One of two side plates of a robot's forearm; this one also takes the drive. Datum: elbow pin, x to the rear, y up, mm.

- Pins of 4.98 at (0, 0) and (−147, 0).
- Drive stud, 5.04 press length, 9 mm head outside, at (35, 0). A rod pulls it with up to 200 N, its mid-plane 3 inside the plate's inner face; the drive's peak is 4 N m.
- Spacers to the other plate: M2.5 threads at (−31.5, 2) and (−101, 2).
- Another plate sweeps 1.46 outside the outer face.
- Snap-on hood: its rim rests on the plate's edge at y 46. A tab from x −87.6 to −15.4 reaches down to y 42.4. A finger 26 wide at x −74 hooks under an edge at y 26.5 and needs free room below it.
- 20 a year.

The rod pulls 4.5 mm off the plate's mid-plane, so the tail is the critical place. It ends in R9 about the stud and widens from there. Even a strip of 3.04 mm 6061-T6 as narrow as that end, 18 mm less the stud's hole, would see only 200 x 4.5 over 20 mm³, about 45 MPa.

Ahead of the elbow the plate is 48.5 mm high, because the hood's rim sets its top edge at y 46. That is more than bending needs, so a long slot, 12 mm high, takes out weight. Its upper edge at y 26.5 is the catch for the hood's finger. A tapered notch, 4 mm deep, takes the tab with 0.4 mm of play.

The outline, slot and notch are laser cut. The three pivot holes are then reamed to 5 mm in one jig, which gives the pins 0.02 mm of play and the stud a 0.04 mm press. The spacer screws are countersunk flush, since another plate sweeps past 1.46 mm away.

The part in CadQuery (millimetres):

```python
"""Fore plate far."""

import math
import cadquery as cq

FORE_LENGTH = 147
CRANK_RADIUS = 35  # also the forearm's tail
PLATE = 3.04
CLEAR = {2.5: 2.9, 3: 3.4, 4: 4.5}
SINK = 2.24  # ISO 10642 head, times d
LEAD_IN = 0.3
PIN_D = 5
SPACER_THREAD = 2.5
FORE_TOP, FORE_SPACERS = 46, ((-31.5, 2), (-101, 2))
FORE_SLOT, FORE_NOTCH = (-111, -18, 20.5, 12), (-88, -15)  # slot: from, to, height, width
NOTCH_DEPTH = 4
NOTCH_TAPER = 1


def belt(*wheels):
    """The outline of a belt laid anticlockwise round wheels (x, y, radius); a negative radius presses in from outside."""
    runs = []
    for (x0, y0, r0), (x1, y1, r1) in zip(wheels, wheels[1:] + wheels[:1]):
        heading = math.atan2(y1 - y0, x1 - x0) + math.asin((r0 - r1) / math.hypot(x1 - x0, y1 - y0))
        out_x, out_y = math.sin(heading), -math.cos(heading)
        runs.append(((x0 + out_x * r0, y0 + out_y * r0), (x1 + out_x * r1, y1 + out_y * r1)))
    outline = cq.Workplane("XY").moveTo(*runs[0][0])
    for (_, end), following in zip(runs, runs[1:] + runs[:1]):
        outline = outline.lineTo(*end).tangentArcPoint(following[0], relative=False)
    return outline.close()


def notch(start, end, edge):
    """A tapered notch from start to end along x, under the edge at that y."""
    floor = edge - NOTCH_DEPTH
    return [(start, edge), (start + NOTCH_TAPER, floor), (end - NOTCH_TAPER, floor), (end, edge)]


start, end, height, width = FORE_SLOT
tip = -FORE_LENGTH

plate = belt((tip + 0.5, 3.5, 13), (tip + 6, 6, 15.5), (tip + 26, -10.5, -8), (-16, -10.5, -8), (0, 0, 9), (CRANK_RADIUS, 0, 9),
             (22, 26, 10), (8, FORE_TOP - 8, 8), (tip + 11.5, FORE_TOP - 1, 1)).extrude(PLATE)
slot = belt((end - width / 2, height, width / 2), (start + 3.5, height + width / 2 - 3.5, 3.5),
            (start + 8, height - width / 2 + 4, 4)).extrude(PLATE)  # slanted at its front end
plate = plate.cut(slot).cut(cq.Workplane("XY").polyline(notch(*FORE_NOTCH, FORE_TOP)).close().extrude(PLATE))

# Holes start on the lower face, where the workplane's y points the other way
result = (
    plate.faces("<Z").workplane(origin=(0, 0, 0))
    .pushPoints([(0, 0), (tip, 0), (CRANK_RADIUS, 0)])
    .cskHole(PIN_D, PIN_D + 2 * LEAD_IN, 90)
    .pushPoints([(x, -y) for x, y in FORE_SPACERS])
    .cskHole(CLEAR[SPACER_THREAD], SINK * SPACER_THREAD, 90)
)
```
